A gear motor opens and shuts a kitchen drawer through a rack. Please design the gear on the motor's shaft.

Datum: the free end of the shaft, z toward the motor.
- Shaft: 8 mm, with a flat that leaves 7 mm across, from z = 0 to a full round shoulder at z = 21.5. The end is tapped M4 and takes a 12 mm washer.
- Motor's boss: 16 mm across, from z = 22.5.
- Rack: acetal, module 2, 20 degrees, from z = 0.5 to 8.5, its teeth 0.15 mm thin. The motor is set so that the rack's pitch line lies 21.2 mm from the shaft's axis.
- Motor's can: beside the shaft, its near side 25.8 mm from the axis.

The motor gives 1.5 N·m at 45 rpm, and a hand may drive the gear backward. Ten cycles of 381 mm a day for ten years, without grease. 20,000 a year.

The pitch line is 21.2 mm away. Twenty-one teeth of module 2 give a pitch radius of 21 mm and leave 0.2 mm of play in the mesh. The tips reach 23 mm, 2.8 mm clear of the motor's can.

The material is nylon 6, moulded: it runs dry on acetal better than acetal on itself. At 1.5 N·m the teeth carry 1.5 / 0.021 = 71 N over 7.5 mm of shared width. If one tooth takes it all at its tip, 4.5 mm above a root 3.2 mm thick, that is about 25 MPa, and at sharp corners nylon can crack from fatigue. So each corner at the root has a radius of 0.6 mm, which still clears the rack's tips by 0.1 mm. The tooth is then weakest 4.2 mm below its tip, where it is 3.3 mm thick and the nominal stress is about 22 MPa. I thin the teeth by 0.15 mm, as the rack's are, for backlash.

The shaft's flat is the harder case. Half of it takes about 850 N. Over only the 8 mm width of the gear that would be 40 MPa on average; a hub along the whole 21.5 mm flat brings it to 15 MPa, if all of it bears. Even half a degree of draft from the middle would set the bore back 0.09 mm at each end, so the middle would take most of the load, and 8 mm of it alone would be back at 40 MPa. So the bore is moulded without draft, on a polished core, 8.05 mm wide and 7.05 mm across the flat from end to end. The hub also fills the length between washer and shoulder. A pocket round it leaves a 3 mm web and a thin rim, so the teeth shrink evenly.

CAD program (CadQuery, mm):

```python
"""Pinion. Involute teeth of 20 degrees; the flat of the motor's 8 mm D shaft turns it, and a screw in the shaft's end keeps it on."""

import math
import cadquery as cq

DRAFT = 1
MODULE = 2
TEETH = 21
BACKLASH = 0.3
GEAR_W = 8
SHAFT_D = 8
HUB_L = 21.5
ROOT_FILLET = 0.6
PITCH_R = MODULE * TEETH / 2


def boss(d, z0, z1):
    """A drafted pillar, d across at z0 and narrowing toward z1."""
    h = abs(z1 - z0)
    return cq.Workplane(
        obj=cq.Solid.makeCone(
            d / 2,
            d / 2 - h * math.tan(math.radians(DRAFT)),
            h,
            cq.Vector(0, 0, z0),
            cq.Vector(0, 0, z1 - z0),
        )
    )


def shaft_flat(plane, d, across):
    """The section of a shaft with one flat."""
    r = d / 2
    x = across - r
    y = math.sqrt(r**2 - x**2)
    return plane.moveTo(x, y).threePointArc((-r, 0), (x, -y)).close()


base, root, tip = PITCH_R * math.cos(math.radians(20)), PITCH_R - 1.25 * MODULE, PITCH_R + MODULE


def involute(r):
    a = math.acos(min(base / r, 1))
    return math.tan(a) - a


def half(r):
    return (math.pi * MODULE - BACKLASH) / 4 / PITCH_R + involute(PITCH_R) - involute(r)


def at(r, s, k):
    """The point at radius r on side s of tooth k."""
    a = 2 * math.pi * k / TEETH + s * half(r)
    return r * math.cos(a), r * math.sin(a)


outline = cq.Workplane("XY").moveTo(*at(root, -1, 0))
for k in range(TEETH):
    outline = (
        outline.lineTo(*at(base, -1, k))
        .threePointArc(at(PITCH_R, -1, k), at(tip, -1, k))
        .lineTo(*at(tip, 1, k))
        .threePointArc(at(PITCH_R, 1, k), at(base, 1, k))
        .lineTo(*at(root, 1, k))
    )
    if k < TEETH - 1:
        outline = outline.lineTo(*at(root, -1, k + 1))

# Sharp corners at the roots could crack from fatigue
gear = outline.close().extrude(GEAR_W)
corners = [e for e in gear.edges("|Z").vals() if math.hypot(e.Center().x, e.Center().y) < root + 0.1]

pinion = (
    gear.newObject(corners)
    .fillet(ROOT_FILLET)
    .cut(boss(2 * root - 4.5, GEAR_W, 3))
    .union(boss(SHAFT_D + 5.5, 3, HUB_L))
)

# The bore has no draft, so that its whole length bears on the shaft's flat
bore = shaft_flat(cq.Workplane("XY"), SHAFT_D + 0.05, SHAFT_D - 0.95).extrude(HUB_L)

result = pinion.cut(bore)
```
